- Job: gives the electronics rack of a tracked rescue vehicle a firm footing on the hull's floor. Two are used, one under each end of the rack.
- Below: a flat, painted steel floor, 4 mm thick, which must stay watertight.
- Above: two rubber mounts, 250 mm apart along the rail. Each is 25 mm across and has an M6 stud 6 mm long, pointing down.
- Load: the rack weighs about 15 kg on four mounts. Allow shocks of 5 g, or 185 N a mount, in any direction.
- Room: 40 mm wide and 320 mm long.
- Surroundings: a fan-cooled bay with some condensation.
- 40 a year.

The studs need thread, but the 4 mm floor may not be drilled. A separate bar on top of the floor solves both. I take 20 × 10 mm flat bar in S235, sawn to 280 mm, because it welds to the steel hull and needs no other shaping.

Two M6 holes, 250 mm apart, are tapped right through, which is easier than a blind thread; the floor closes them below. The 6 mm stud engages over one diameter, ample for 185 N, and the 10 mm depth leaves 4 mm free under its end. The bar runs on 15 mm past each hole, so the mount's 12.5 mm radius is supported lengthwise. Across, the mount overhangs by 2.5 mm a side, which does no harm. The rail is painted with the hull after welding.

The part in FreeCAD (millimetres):

```python
"""Rack rail."""

import FreeCAD as App
import Part
from FreeCAD import Vector


def about(middle, half):
    return middle - half, middle + half


RAIL_T = 10
RAIL_W = 20
RACK = (315, 140)
RACK_POSTS = [(x, y) for x in about(0, 300) for y in about(0, 125)]

rail = Part.makeBox(RAIL_W, 2 * RACK[1], RAIL_T, Vector(-RAIL_W / 2, -RACK[1], 0))
holes = [Part.makeCylinder(6 / 2, RAIL_T, Vector(0, y, 0)) for x, y in RACK_POSTS if x > 0]
rail = rail.cut(holes)

result = rail
Part.show(result)
```
